- Needed: 120,000 a year, two per toy robot, one piece for left and right.
- Job: links the shoulder's upright hinge to the elbow; both are posed by hand.
- Datum: hinge axis, top of the shoulder's eye; x outward, mm.
- Shoulder eye: 10.6 across, z −5 to 0, bore 6.2, with an 8.4 seat in its top 1.8 for a 6 × 1.5 rubber ring. An 8 mm washer and a 2.2 × 9.5 screw close it from below.
- Forearm: turns about x at z −2. Its bearings, bore 6.2, span x 21.9 to 23.6 and 26.4 to 29.4; a 6 × 1.5 ring sits in the outer one. Its body starts at x 16.5 beside the elbow.
- Elbow limits: 73 degrees up, 21 down. The forearm's stops stand 5 to 7 from its axis, between the bearings.
- Load: 10 N at the fingertips, 64 ahead of the elbow and 73 from the hinge.

Both joints are 6 mm pins in bending, so strength sets the material. At the hinge 10 N gives 0.73 N m, or 35 MPa on 21 mm³. A sideways pull bends the elbow peg with 0.64 N m, or 31 MPa. Acetal carries both and turns smoothly, and one moulding makes link and pins together.

The spigot points down through the eye. Its end stands 0.15 mm past the eye, so the washer clamps the spigot and leaves the joint free. A dome with a collar covers the eye from above.

On the elbow peg, a collar 8.8 mm across and 2.2 mm thick lies in the 2.8 mm gap between the bearings and keeps the forearm on. A lug 4 mm wide reaches to radius 6.6 and meets the stops. At 5.4 mm the load there is 640 / 5.4 = 119 N, or 13 MPa in shear. Cores hollow the peg and the link to avoid sinks.

The model, in CadQuery:

```python
"""Upper arm. The brief's datum, the hinge axis at the top of the shoulder's eye, lies here at x = 27, z = 11.5."""

import math
import cadquery as cq

DRAFT = 1
PILOT, PILOT_DRAFT = 1.8, 0.6  # for a 2.2 thread-forming screw
KNUCKLE, ELBOW, WRIST_X, WRIST_R = (27, 14), (53.5, 9.5), 39.6, 3.6
LINK_HALF = 3.3
KNUCKLE_R, KNUCKLE_EYE, EYE_D = 4, (6.5, 11.5), 10.6
KNUCKLE_D = 6
END_PLAY = 0.15
ELBOW_D, COLLAR_D, LUG_R, LUG_W = 6, 8.8, 6.6, 4
CORE_D = 2.6  # the elbow peg is hollow


def lean(height, draft=DRAFT):
    return abs(height) * math.tan(math.radians(draft))


def outline(plane, corners, grow=0):
    """A closed wire through corners (x, y) or, where convex, (x, y, radius), offset outward by grow."""
    points = [cq.Vector(c[0], c[1]) for c in corners]
    turn = math.copysign(1, sum(a.cross(b).z for a, b in zip(points, points[1:] + points[:1])))
    path = plane
    for i, p in enumerate(points):
        a = (p - points[i - 1]).normalized()
        b = (points[(i + 1) % len(points)] - p).normalized()
        p = p + (a + b).cross(cq.Vector(0, 0, turn)) * (grow / (1 + a.dot(b)))
        if len(corners[i]) > 2:
            r = corners[i][2] + grow
            half = math.acos(a.dot(b)) / 2
            start, end = p - a * (r * math.tan(half)), p + b * (r * math.tan(half))
            middle = p + (b - a).normalized() * (r * (1 / math.cos(half) - 1))
            path = path.lineTo(start.x, start.y).threePointArc((middle.x, middle.y), (end.x, end.y))
        else:
            path = path.lineTo(p.x, p.y) if i else path.moveTo(p.x, p.y)
    return path.close()


def turned(corners, x):
    """A section of (radius, height) corners, revolved about the upright axis at x."""
    return outline(cq.Workplane("XZ", origin=(x, 0, 0)), corners).revolve(360, (0, 0, 0), (0, 1, 0))


def link(corners, half):
    """A bar with bevelled edges, from its side outline."""
    sections = [(-half, -0.7), (1 - half, 0), (half - 1, 0), (half, -0.7)]
    wires = [outline(cq.Workplane("XZ", origin=(0, -h, 0)), corners, grow).val() for h, grow in sections]
    return cq.Workplane(obj=cq.Solid.makeLoft(wires, True))


(kx, kz), (ex, ez), (low, top) = KNUCKLE, ELBOW, KNUCKLE_EYE
clear, foot, r = kx + EYE_D / 2 + 0.3, top + END_PLAY, KNUCKLE_D / 2
tip = low - END_PLAY

arm = link(
    [
        (kx + 1, kz + 3.3),
        (kx + 7, kz + 2, 12),
        (WRIST_X, ez + 3.3),
        (WRIST_X, ez - 3.8),
        (clear, kz - 6),
        (clear, top + 0.25),
        (kx + 1, top + 0.25),
    ],
    LINK_HALF,
)

# the dome, and its collar on the eye
dome = turned(
    [
        (0, foot),
        (EYE_D / 2, foot),
        (EYE_D / 2, foot + 1),
        (KNUCKLE_R, foot + 2),
        (KNUCKLE_R, kz + 7, 3.7),
        (0, kz + 7),
    ],
    kx,
)
wrist = turned([(0, ez - 4.8), (WRIST_R, ez - 4.8, 1.2), (WRIST_R, ez + 4.8, 2.2), (0, ez + 4.6)], WRIST_X)

# knuckle spigot, elbow peg, collar and stop lug
spigot = turned([(0, top + 1), (r, top + 1), (r, tip + 0.5), (r - 0.35, tip), (0, tip)], kx)
spigot_root = turned([(0, foot), (r + 0.5, foot), (r - 0.1, foot - 0.6), (0, foot - 0.6)], kx)
elbow_peg = (
    cq.Workplane("XZ", origin=(0, 0, ez))
    .polyline(
        [
            (WRIST_X, 0),
            (WRIST_X, ELBOW_D / 2),
            (ex + 2.9, ELBOW_D / 2),
            (ex + 3.4, ELBOW_D / 2 - 0.35),
            (ex + 3.4, 0),
        ]
    )
    .close()
    .revolve(360, (0, 0, 0), (1, 0, 0))
)
collar = cq.Workplane("YZ", origin=(ex - 2.6, 0, ez)).circle(COLLAR_D / 2).extrude(2.2)
lug = cq.Workplane("XY", origin=(ex - 1.5, 0, ez - LUG_R)).box(2.2, LUG_W, LUG_R, centered=(True, True, False))

# the knuckle screw's pilot, with a lead-in chamfer at its mouth, PILOT across at half its depth
taper = lean(kz + 4 - tip, PILOT_DRAFT) / 2
pilot = turned(
    [
        (0, tip - 0.3),
        (PILOT / 2 + taper + 0.6, tip - 0.3),
        (PILOT / 2 + taper, tip + 0.3),
        (PILOT / 2 - taper, kz + 4),
        (0, kz + 4),
    ],
    kx,
)

# the core that hollows the link from below
x0, x1 = kx + 7.6, WRIST_X + 1.2
link_core = (
    cq.Workplane("XY", origin=((x0 + x1) / 2, 0, ez - 6.5))
    .placeSketch(cq.Sketch().rect(x1 - x0, 2.6).vertices().fillet(1))
    .extrude(8.3, taper=DRAFT)
)

mouth, end = ex + 4, WRIST_X + 3
peg_core = (
    cq.Workplane("XZ", origin=(0, 0, ez))
    .polyline([(mouth, 0), (mouth, CORE_D / 2), (end, CORE_D / 2 - lean(mouth - end, 0.6)), (end, 0)])
    .close()
    .revolve(360, (0, 0, 0), (1, 0, 0))
)

result = (
    arm.union(dome)
    .union(wrist)
    .union(spigot)
    .union(spigot_root)
    .union(elbow_peg)
    .union(collar)
    .union(lug)
    .cut(pilot)
    .cut(link_core)
    .cut(peg_core)
)
```
